Behind each of a stabiliser's three motors, wires come out of a turning hollow shaft. This part guides them there and, on two motors, holds the slip ring's spindle still. Distances are from the drive board's rear face, away from the motor.
- The board is 41 mm across with a 17 mm hole. Two M2 threads lie in front of it, 15.5 mm each side of the axis; their screws also hold the board.
- A ring magnet, 15 mm across, turns in the hole and reaches 1.7.
- The spindle, 3.94 mm across, ends at 3.7. Five cores leave it as a bundle 2.2 mm thick, with their plug already on.
- On the third motor the bundle itself twists on the axis.
- A cover limits the room to 2.1 beyond a radius of 14 mm, and to 9.3 within it.
- Only slip-ring friction acts on it.
- 60,000 a year.

The load is tiny, so the room gives the shape: a flat hat, moulded in PC-ABS.

Its feet lie on the board and are 1.6 mm thick. The cover leaves 2.1 mm there, so the M2 screws are countersunk. Both screws hold board and bridge together, which saves two more.

Inside a radius of about 11 mm the bridge steps back. Its inner face is at 2.4, clear of the turning magnet by 0.7 mm, and its outer face at 3.7, level with the spindle's end. The middle is 1.3 mm thick.

A 4 mm hole takes the spindle, which is bonded in. The plug can't pass that hole, so a slot 2.4 mm wide opens it to one side, and the bundle slips in sideways. On the third motor no spindle fills the hole: left open, the slot, which is 0.2 mm wider than the twisting bundle, would let it slip out again and rub on the turning shaft. There a slit rubber sleeve, 3.9 mm outside, 2.4 mm inside and 2 mm long, is put round the bundle and bonded into the hole, with its slit away from the slot. It is too thick to leave through the slot, and stands 0.7 mm out at the rear, where the cover leaves room. That adds a sleeve and a bond to one bridge in three, but one mould serves all three. The steps lean, and the mould needs no slides.

The part in build123d (millimetres):

```python
"""Wire bridge. Stands on the drive board's screws, and holds the slip ring's spindle still.
On the third motor, which has no slip ring, a slit rubber sleeve is bonded into the hole and keeps the wires on the axis.
z runs along the motor's axis, toward the motor; the board's rear face lies at z = -5.3."""

import math
from collections import namedtuple
from build123d import *

sin, cos, tan = (lambda a, f=f: f(math.radians(a)) for f in (math.sin, math.cos, math.tan))
QUARTER = 6.35                          # 1/4-20 UNC
PITCH = {2: 0.4, 2.5: 0.45, 3: 0.5, 4: 0.7, 6: 1, QUARTER: 1.27}
TAP_DRILL = {2: 1.6, 2.5: 2.05, 3: 2.5, 4: 3.3, 6: 5, QUARTER: 5.1}
CLEAR = {2: 2.2, 2.5: 2.7, 3: 3.4, 4: 4.5, 6: 6.6}
SINK = {2: 4.6, 2.5: 5.7, 6: 13.6}      # countersinks for ISO 10642
SEAT_T = 4
PAD_H = 0.5
DRIVE_T = 0.8
DRIVE_SCREWS = [(0, 15.5), (0, -15.5)]
SLIP_SPINDLE_D = 4
BRIDGE_Z = -9
BRIDGE_T = 1.6
Bore = namedtuple("Bore", "kind at way d depth sink", defaults=[0])  # kind: drill, ream, tap (blind) or tap through
UP, DOWN = (0, 0, 1), (0, 0, -1)


def path(points, plane=Plane.XY, closed=False):
    """Lines through points (u, v); a third number rounds that corner."""
    at = [Vector(p[0], p[1]) for p in points]
    stops = []
    for k, p in enumerate(points):
        if len(p) < 3:
            stops.append([at[k]])
            continue
        a, b = (at[k - 1] - at[k]).normalized(), (at[(k + 1) % len(at)] - at[k]).normalized()
        half = a.get_angle(b) / 2
        stops.append([at[k] + a * (p[2] / tan(half)), at[k] + (a + b).normalized() * (p[2] / sin(half) - p[2]), at[k] + b * (p[2] / tan(half))])
    stops = [[plane.from_local_coords(q) for q in stop] for stop in stops]
    edges = []
    for k, stop in enumerate(stops):
        edges += [Edge.make_three_point_arc(*stop)] if len(stop) == 3 else []
        following = stops[(k + 1) % len(stops)][0]
        if (closed or k + 1 < len(stops)) and (following - stop[-1]).length > 1e-6:
            edges.append(Edge.make_line(stop[-1], following))
    return edges


def shape(points, plane=Plane.XY):
    """A face with that outline, looking along the plane's normal."""
    turn = sum(a[0] * b[1] - a[1] * b[0] for a, b in zip(points, [*points[1:], points[0]]))
    return Face(Wire(path(points if turn > 0 else points[::-1], plane, True)))


def panel(u0, u1, v0, v1, r=0, plane=Plane.XY):
    return shape([(u, v, r)[:3 if r else 2] for u, v in ((u0, v0), (u1, v0), (u1, v1), (u0, v1))], plane)


def both_sides(half):
    """An outline from its half at u >= 0."""
    return [*half, *((-p[0], *p[1:]) for p in half[::-1] if p[0])]


def level(z):
    return Plane.XY.offset(z)


def prism(face, length, draft=0):
    """The face drawn out along its normal, or against it; with draft it narrows as it goes."""
    face = face if length > 0 else -face
    way = face.normal_at() * abs(length)
    return Solid.extrude_taper(face, way, draft) if draft else Solid.extrude(face, way)


def turned(points, at=Location()):
    """An outline in radius and z, revolved."""
    return at * Solid.revolve(shape(points, Plane.XZ), 360, Axis.Z)


def peg(at, way, d, length, draft=0):
    plane = Plane(at, z_dir=way)
    return Solid.make_cone(d / 2, d / 2 - length * tan(draft), length, plane) if draft else Solid.make_cylinder(d / 2, length, plane)


def facing(at, way, x=None):
    return (Plane(at, x_dir=x, z_dir=way) if x else Plane(at, z_dir=way)).location


def sunk(at, way, thread, depth):
    return Bore("drill", at, way, CLEAR[thread], depth, SINK[thread])


def drill(bores):
    """Cuts the holes into the piece being built. Threads stand at their major diameter; blind ones keep the tap drill's lead."""
    cutters = []
    for b in bores:
        r = b.d / 2
        mouth = [(0, -0.3), (b.sink / 2, -0.3), (b.sink / 2, 0), (r, b.sink / 2 - r)] if b.sink else [(0, -0.3), (r, -0.3)]
        foot = [(r, b.depth), (0, b.depth)]
        if b.kind == "tap":
            core, deep = TAP_DRILL[b.d] / 2, b.depth + 2 * PITCH[b.d]
            foot = [(r, b.depth), (core, b.depth), (core, deep), (0, deep + 0.6 * core)]
        cutters.append(turned(mouth + foot, facing(b.at, b.way)))
    add(cutters, mode=Mode.SUBTRACT)


DRIVE_Z = -SEAT_T - PAD_H
BRIDGE_FOOT = DRIVE_Z - DRIVE_T
BRIDGE_BORES = [sunk((*p, BRIDGE_FOOT - BRIDGE_T), UP, 2, BRIDGE_T + 0.3) for p in DRIVE_SCREWS]


def bridge_side():
    return both_sides([(19, BRIDGE_FOOT), (10.6, BRIDGE_FOOT), (9.6, BRIDGE_Z + 1.3)])


back = both_sides([(19, BRIDGE_FOOT - BRIDGE_T), (11.7, BRIDGE_FOOT - BRIDGE_T), (10.7, BRIDGE_Z)])
with BuildPart() as bridge:
    extrude(shape([*bridge_side(), *back[::-1]], Plane.YZ.offset(-5)), 10)
    add(prism(shape([(2.8, 18.6, 2), (-2.8, 18.6, 2), (-4.2, 0, 20), (-2.8, -18.6, 2), (2.8, -18.6, 2), (4.2, 0, 20)], level(BRIDGE_FOOT)), -6, 1),
        mode=Mode.INTERSECT)
    add([peg((0, 0, 0), DOWN, SLIP_SPINDLE_D, 20), prism(panel(-6, 0, -1.2, 1.2), -20)], mode=Mode.SUBTRACT)  # open to one side, for the wires
    drill(BRIDGE_BORES)

result = bridge.part
```
